This spacer sits between a gear head's bearings and the air motor behind them, inside one housing. Distances are from the rear face of the gear head's last bearing.

The bearing is 28 mm outside; its outer ring's face starts at 22.9 mm. Your part holds that ring forward. The housing's bore is 28 mm up to 4 mm, then steps out to 46 mm. The motor's front plate, with a 33 mm hub, presses on your part at 20.5 mm. A 28 mm bearing floats in that hub and must not come out forward. A 22 mm coupling sleeve spins on the axis throughout.

Exhaust air flows past the outside at about 0.5 bar and must not reach the gears; a 28 × 2 O-ring is available for the housing's step. Air pressure pushes the motor forward with 1.1 kN. The rear cover, screwed on the housing's M52 × 1 thread, clamps motor, your part and bearings together, and its force comes on top. Mass counts. Yearly need: 500.

It is a plain tube in compression, so I turn it from 6061-T6 bar, 20.5 mm long, nose and bore in one chucking to keep them true to each other.

The bore is 24 mm. That gives the spinning sleeve 1 mm all round and still leaves a lip that overlaps the 28 mm bearings at both ends. On the narrow nose, the air's 1.1 kN over about 96 mm² is 11 MPa. The cover's clamp adds to it: at 50 N m on an oiled thread (friction 0.1) that is about 9 kN, which makes 105 MPa in all. The alloy yields at 240 MPa, so aluminium is ample up to that torque.

The nose is 27.96 mm and slides into the housing. At 5.6 mm it steps up to 33 mm, 1.6 mm behind the housing's own step. The O-ring lies in that gap, and its 2 mm cord is squeezed by a fifth.

Staying at 33 mm outside matches the motor's hub and leaves a ring 6.5 mm wide for the exhaust.

The model, in CadQuery:

```python
"""Motor adapter."""

import cadquery as cq

PLAY = 0.04  # slip and running fits, taken off the shaft
EDGE = 0.4  # lead-in on shaft ends and bores
B6001 = (12, 28, 8, 17.1)
PLATE_HUB_D = 33
FLOAT = 0.5
COUPLING_L = 10
ADAPTER_BORE, ADAPTER_SEAL = 24, 1.6
PINION_SEAT_S = 27
COUPLING_S = PINION_SEAT_S + 2 * B6001[2]
BORE_S = COUPLING_S + 4
ROTOR_COUPLING_S = COUPLING_S + COUPLING_L + 1
FRONT_BEARING_S = ROTOR_COUPLING_S + COUPLING_L
FRONT_PLATE_S = FRONT_BEARING_S - FLOAT

ADAPTER_L = FRONT_PLATE_S - COUPLING_S
SPIGOT_D = B6001[1] - PLAY
SPIGOT_L = BORE_S + ADAPTER_SEAL - COUPLING_S

spigot = cq.Workplane("XY").circle(SPIGOT_D / 2).extrude(SPIGOT_L)

adapter = (
    cq.Workplane("XY", origin=(0, 0, SPIGOT_L))
    .circle(PLATE_HUB_D / 2)
    .extrude(ADAPTER_L - SPIGOT_L)
    .faces("<Z")
    .edges()
    .chamfer(EDGE)
    .union(spigot)
    .faces(">Z")
    .workplane(origin=(0, 0, ADAPTER_L))
    .hole(ADAPTER_BORE)
    .faces("<Z or >Z")
    .edges()
    .chamfer(EDGE)
)

result = adapter
```
